On a powered walking frame, this part joins the right hip's upright to the back plate and holds one end of the front belt. Heights count from the hip axis. The upright's flat inner face has M6 threads 16 mm before and behind the axis, in rows at 123, 135, 147, 159 and 171 mm. The back plate ends in a tab turned 22 degrees inward, with clearance holes for M5 at heights 196 and 236 (19 mm along the tab) and 151 and 253 (28 mm along), and pressed 6 mm dowels at 151 and 253 (15 mm along), all from a line 34 mm behind the axis. The belt, 116 mm wide, is held by M5 screws at 159 and 259 mm, 44 mm ahead of the axis, on a face also turned 22 degrees inward. A cable clip needs an M4 thread at 124 mm, 8 mm along the tab's line. The hip puts in 60 N m; one is needed a year.

The three mating faces are a flat middle and two faces turned 22 degrees toward the wearer, which is a shallow channel. One piece of 4 mm 5052-H32, laser-cut and folded with an inside radius of 8 mm, gives all three without a joint, and this alloy folds without cracking.

The channel is 188 mm high. Its front wing is 27 mm long and its rear wing 34, enough to take the row of screws at 28 mm. The wings' corners are cut off at 45 degrees over 20 mm, so that no point faces the wearer.

The dowels, 102 mm apart, take the hip's torque: 60 / 0.102 = 0.6 kN each. Their holes are reamed to 6.02 mm, so that the pins slide in here and stay tight in the back plate. The M5 and M4 holes are tapped. Four 6.6 mm holes in the middle use two of the upright's rows, 36 mm apart, so the waist can be raised by one 12 mm step. All these holes are made after folding, which would otherwise shift them.

The part in build123d (millimetres):

```python
"""Waist side right, the mirror image of the left one: x runs up from 207 above the hip axis, y to the front, z from the upright's face toward the wearer."""

import math
from build123d import *

BRACKET_T = 4
BRACKET_BEND = 8
CLEAR = {3: 3.4, 4: 4.5, 5: 5.5, 6: 6.6, 8: 9}
PIN_SLIP = 0.02
WING_CUT = 20
WAIST_COLUMN, WAIST_ROWS = 16, [123 + 12 * k for k in range(5)]  # height adjustment of the waist
WAIST_BOLTS = [(c * WAIST_COLUMN, z) for z in (WAIST_ROWS[0], WAIST_ROWS[3]) for c in (1, -1)]
SIDE_FRONT, SIDE_REAR, SIDE_WINGS, SIDE_ANGLE, SIDE_LOW, SIDE_TOP = -25, 33, (27, 34), 22, 113, 301
SIDE_CLIP = (8, 124)
BELT_Z = 209
BELT_SCREW = 50
BELT_HOLE = 20
TAB_BOLT = 19
TAB_ROW = 20
CORNER_Z = 216
LAP_SCREW = 28
LAP_DOWEL = 15
LAP_ROWS = (-65, 37)
LAP_DOWEL_D = 6
UP = (Align.CENTER, Align.CENTER, Align.MIN)


def outline(corners):
    """A face from corners (x, y) or (x, y, radius)."""
    points, runs = [Vector(*c[:2]) for c in corners], []
    for k, (corner, p) in enumerate(zip(corners, points)):
        if len(corner) < 3:
            runs.append([p])
            continue
        a, b = (points[k - 1] - p).normalized(), (points[(k + 1) % len(points)] - p).normalized()
        half, r = math.acos(a.dot(b)) / 2, corner[2]
        runs.append([p + a * (r / math.tan(half)), p + (a + b).normalized() * (r / math.sin(half) - r), p + b * (r / math.tan(half))])
    edges = []
    for run, after in zip(runs, runs[1:] + runs[:1]):
        if len(run) == 3:
            edges.append(Edge.make_three_point_arc(*run))
        if (after[0] - run[-1]).length > 1e-6:
            edges.append(Edge.make_line(run[-1], after[0]))
    face = Face(Wire(edges))
    return face if face.normal_at().Z > 0 else -face


def strip(path, t, aside=0):
    """The section of a bent strip from its middle line: two ends (x, y), and bends (x, y, radius) between them; aside moves it to the left of that line."""
    points = [Vector(*p[:2]) for p in path]
    ways = [(b - a).normalized() for a, b in zip(points, points[1:])]
    faces = {aside + t / 2: [], aside - t / 2: []}
    for corner, p, a, b in zip(path, points, ways[:1] + ways, ways + ways[-1:]):
        left = Vector(-(a + b).Y, (a + b).X) / (1 + a.dot(b))
        for off, corners in faces.items():
            q = p + left * off
            corners.append((q.X, q.Y, *(r - off * math.copysign(1, a.cross(b).Z) for r in corner[2:])))
    left, right = faces.values()
    return outline(left + right[::-1])


def drill(spots, d, depth, along=(0, 0, -1)):
    """Holes from these spots on a face."""
    with Locations(*(Plane(p, z_dir=along).location for p in spots)):
        Cylinder(d / 2, depth, align=UP, mode=Mode.SUBTRACT)


def level(points, z):
    return [(x, y, z) for x, y in points]


def wing(bend, hand, angle, along, inward=0):
    """A place on a bracket's wing, as (across, inward from the web's outer face): along it from the bend, and inward from its middle."""
    c, s = math.cos(math.radians(angle)), math.sin(math.radians(angle))
    return bend + hand * (along * c - inward * s), BRACKET_T / 2 + along * s + inward * c


def wing_plane(bend, hand, angle, inward):
    """A face of that wing in the bracket's frame: y runs out along the wing, z points away from the wearer."""
    c, s = math.cos(math.radians(angle)), math.sin(math.radians(angle))
    return Plane((0, *wing(bend, hand, angle, 0, inward)), (-hand, 0, 0), (0, hand * s, -c))


def bracket(length, bends, wings, angle):
    """A shallow channel along x that cups the wearer, who is at +z; the corners of its wings are cut off."""
    r = BRACKET_BEND + BRACKET_T / 2
    path = [wing(bends[0], -1, angle, wings[0]), (bends[0], BRACKET_T / 2, r), (bends[1], BRACKET_T / 2, r), wing(bends[1], 1, angle, wings[1])]
    extrude(Plane.YZ * strip(path, BRACKET_T), length / 2, both=True)
    for bend, hand, reach in zip(bends, (-1, 1), wings):
        for end in (1, -1):
            corner = [(end * (length / 2 + 1), reach - WING_CUT - 1), (end * (length / 2 + 1), reach + 1), (end * (length / 2 - WING_CUT - 1), reach + 1)]
            extrude(wing_plane(bend, hand, angle, 0) * outline(corner), BRACKET_T, both=True, mode=Mode.SUBTRACT)


def pierce(plane, points, d, depth):
    drill([plane.from_local_coords(p) for p in points], d, depth, -plane.z_dir)


SIDE_MID = (SIDE_LOW + SIDE_TOP) / 2
SIDE_FRONT_WING, SIDE_REAR_WING = wing_plane(SIDE_FRONT, -1, SIDE_ANGLE, -BRACKET_T / 2), wing_plane(SIDE_REAR, 1, SIDE_ANGLE, -BRACKET_T / 2)
SIDE_BELT_HOLES = [(BELT_Z - SIDE_MID + r * BELT_SCREW, BELT_HOLE) for r in (1, -1)]
LAP_SCREWS, LAP_DOWELS = ([(along, z) for z in LAP_ROWS] for along in (LAP_SCREW, LAP_DOWEL))  # along the wing, and above CORNER_Z, which counts from the hip axis
SIDE_TAB_HOLES = [(SIDE_MID - CORNER_Z - z, along) for along, z in [(TAB_BOLT, TAB_ROW), (TAB_BOLT, -TAB_ROW), *LAP_SCREWS]]
SIDE_DOWEL_HOLES = [(SIDE_MID - CORNER_Z - z, along) for along, z in LAP_DOWELS]
SIDE_WEB_HOLES = [(z - SIDE_MID, y) for y, z in WAIST_BOLTS]


def make_waist_side_left():
    """x runs up, y to the rear, z toward the wearer."""
    with BuildPart() as side:
        bracket(SIDE_TOP - SIDE_LOW, (SIDE_FRONT, SIDE_REAR), SIDE_WINGS, SIDE_ANGLE)
        drill(level(SIDE_WEB_HOLES, BRACKET_T), CLEAR[6], BRACKET_T)
        pierce(SIDE_FRONT_WING, SIDE_BELT_HOLES, 5, BRACKET_T)
        pierce(SIDE_REAR_WING, SIDE_TAB_HOLES, 5, BRACKET_T)
        pierce(SIDE_REAR_WING, SIDE_DOWEL_HOLES, LAP_DOWEL_D + PIN_SLIP, BRACKET_T)
        pierce(SIDE_REAR_WING, [(SIDE_MID - SIDE_CLIP[1], SIDE_CLIP[0])], 4, BRACKET_T)
    return side.part


with BuildPart() as side:
    add(make_waist_side_left())
    mirror(about=Plane.XZ, mode=Mode.REPLACE)

result = side.part
```
